In a small right-angle gearbox, this gear takes the drive off the motor and passes it on. It runs loose on a fixed 2 mm steel pin. Datum: the pin's axis is z, and the motor's axis crosses it at z = 0.
- Motor pinion: acetal, 11 teeth, module 0.5, 20°, lying 7.75 to 13.25 mm from the pin's axis. Reduction here 2.91:1.
- Next wheel: acetal, 36 teeth, module 0.5, profile shift -0.3, on a parallel axis 11.25 mm away, from z = -1.8 to 0.3. Reduction 4:1.
- A 3.7 mm sleeve surrounds that second axis below z = -1.95.
- On the pin, a case boss ends at z = -4.75 and another gear starts at z = 0.9.
- 3,300 rpm free; 0.0064 N m when stalled. Greased once, for life.
- 20,000 a year.

The ratios fix the teeth: 11 x 2.91 = 32 on the face and 36 / 4 = 9 on the pinion. Both neighbours are acetal, so I mould this gear in nylon; unlike plastics wear each other less.

The face teeth lie between radii of 7.8 and 9.15 mm, wholly under the motor pinion. Their flanks lean about 15° at the inner end and 35° at the outer, because a straight pinion meets a face gear at a steeper angle as the radius grows. The disc behind them has a radius of 9.2 mm and clears the sleeve by 11.25 - 1.85 - 9.2 = 0.2 mm.

Nine standard teeth would be badly undercut, so the small pinion is shifted outward by 0.3 module. That leaves 0.6 mm of wall between its roots and the 2.15 mm bore. A lead-in of 0.3 mm at the back helps the gear onto its pin.

CAD program (CadQuery, mm):

```python
"""Crown gear."""

import math
import cadquery as cq

PIN_D = 2
PIN_PLAY = 0.15
LEAD_IN = 0.3
MODULE = 0.5
PRESSURE_ANGLE = 20
PINION_TEETH, CROWN_TEETH, CROWN_BACKLASH = 11, 32, 0.12
FAST_PINION = 9
FAST_SHIFT = 0.3
PINION_FORM = (1, 1.45, 0)
CROWN_Z, CROWN_RING, CROWN_TIP = (-4.6, -3.4, 0.8), (7.8, 9.15), -2.35  # back, face and pinion's end; radii of the teeth


def polar(radius, radians):
    return radius * math.cos(radians), radius * math.sin(radians)


def involute(radians):
    return math.tan(radians) - radians


def half_tooth_angle(teeth, shift, radius, thinning=0):
    """Half the angle that a spur tooth takes up at that radius."""
    alpha = math.radians(PRESSURE_ANGLE)
    base = MODULE * teeth / 2 * math.cos(alpha)
    thickness = MODULE * (math.pi / 2 + 2 * shift * math.tan(alpha)) - thinning
    return thickness / (MODULE * teeth) + involute(alpha) - involute(math.acos(min(base / radius, 1)))


def spur(workplane, teeth, shift, form):
    """Outline of an involute spur gear with a tooth on +x."""
    pitch, (addendum, dedendum, thinning) = MODULE * teeth / 2, form
    root, tip = pitch + MODULE * (shift - dedendum), pitch + MODULE * (shift + addendum)
    start = max(root, pitch * math.cos(math.radians(PRESSURE_ANGLE)))
    middle = (start + tip) / 2
    at_start, at_middle, at_tip = (half_tooth_angle(teeth, shift, r, thinning) for r in (start, middle, tip))
    step = 2 * math.pi / teeth
    outline = workplane.moveTo(*polar(root, -at_start))
    for k in range(teeth):
        a = k * step
        outline = (
            outline.lineTo(*polar(start, a - at_start))
            .threePointArc(polar(middle, a - at_middle), polar(tip, a - at_tip))
            .lineTo(*polar(tip, a + at_tip))
            .threePointArc(polar(middle, a + at_middle), polar(start, a + at_start))
            .lineTo(*polar(root, a + at_start))
        )
        if k < teeth - 1:
            outline = outline.lineTo(*polar(root, a + step - at_start))
    return outline.close()


def crown_tooth():
    """A face-gear tooth on +x: its flanks lean more as the radius grows."""
    ratio, foot = PINION_TEETH / CROWN_TEETH, CROWN_Z[1] - 0.1
    sections = []
    for radius in CROWN_RING:
        lean = math.acos(MODULE * CROWN_TEETH / 2 * math.cos(math.radians(PRESSURE_ANGLE)) / radius)
        rolling = radius * ratio
        at_pitch = math.pi * radius / CROWN_TEETH - rolling * half_tooth_angle(PINION_TEETH, 0, rolling) - CROWN_BACKLASH / 2
        low, high = (at_pitch - (z + rolling) * math.tan(lean) for z in (foot, CROWN_TIP))
        corners = [(-low, foot), (low, foot), (high, CROWN_TIP), (-high, CROWN_TIP)]
        sections.append(cq.Wire.makePolygon([cq.Vector(radius, y, z) for y, z in corners], close=True))
    return cq.Solid.makeLoft(sections, True)


back, face, end = CROWN_Z
tooth = crown_tooth()
teeth = cq.Workplane("XY").polarArray(0, 0, 360, CROWN_TEETH).eachpoint(lambda loc: tooth.moved(loc))
pinion = spur(cq.Workplane("XY", origin=(0, 0, face)), FAST_PINION, FAST_SHIFT, PINION_FORM).extrude(end - face)

result = (
    cq.Workplane("XY", origin=(0, 0, back))
    .circle(CROWN_RING[1] + 0.05)
    .extrude(face - back)
    .union(teeth)
    .union(pinion)
    .faces("<Z")
    .workplane(origin=(0, 0, 0))
    .hole(PIN_D + PIN_PLAY)
    .faces("<Z")
    .edges(cq.selectors.RadiusNthSelector(0))
    .chamfer(LEAD_IN)
)
```
